- Job: seat and guide one of two coil springs that push out a cart's bumper bar.
- The spring is 20 mm outside, of 1.8 mm wire, 84 mm long when free, at 1.77 N/mm.
- It works inside a 30 x 30 x 2 mm square tube. Datum is the inner face of the back wall. The front wall's outer face is 28 mm from there and has a 24 mm hole on the spring's axis.
- The spring's other seat, 22 mm across, stands 56 mm from the datum at rest and comes in to 32 mm at the stop.
- Force: 53 N at rest, 96 N at the stop. The bar may tilt by 2.5°.
- Dust. 120 a year.

At 84 mm free length the spring is more than four coil diameters long, so without a guide it can lean and scrape on the edge of the tube's hole. The cup covers that edge and holds the spring straight over about half of its fitted length.

It stands on the back wall, 30 mm long, and ends 2 mm outside the front wall. That leaves 2 mm to the moving seat at full stroke. A 2 mm floor sets the spring to 54 mm at rest and 30 mm at the stop. The tube wall backs the floor, so 96 N only compresses it.

The 21 mm bore gives the coil half a millimetre all round, with a flared mouth for when the bar tilts. At 23.6 mm outside, it slides through the hole and is glued. The remaining 1.3 mm wall sinters well in PA12, and small cups fill gaps in a build of larger parts.

The part in CadQuery (millimetres):

```python
"""Spring cup. Stands on the rail's back wall, and guides the spring through the front one."""

import cadquery as cq

PROFILE = 30
SPRING_D = 20
CUP_D = 23.6
CUP_FLOOR = 2

bore = SPRING_D / 2 + 0.5

# (radius, height) corners, revolved about z
result = (
    cq.Workplane("XZ")
    .polyline([
        (0, 0),
        (CUP_D / 2 - 0.8, 0),
        (CUP_D / 2, 0.8),
        (CUP_D / 2, PROFILE),
        (bore + 0.4, PROFILE),
        (bore, PROFILE - 2),
        (bore, CUP_FLOOR),
        (0, CUP_FLOOR),
    ])
    .close()
    .revolve(360, (0, 0, 0), (0, 1, 0))
)
```
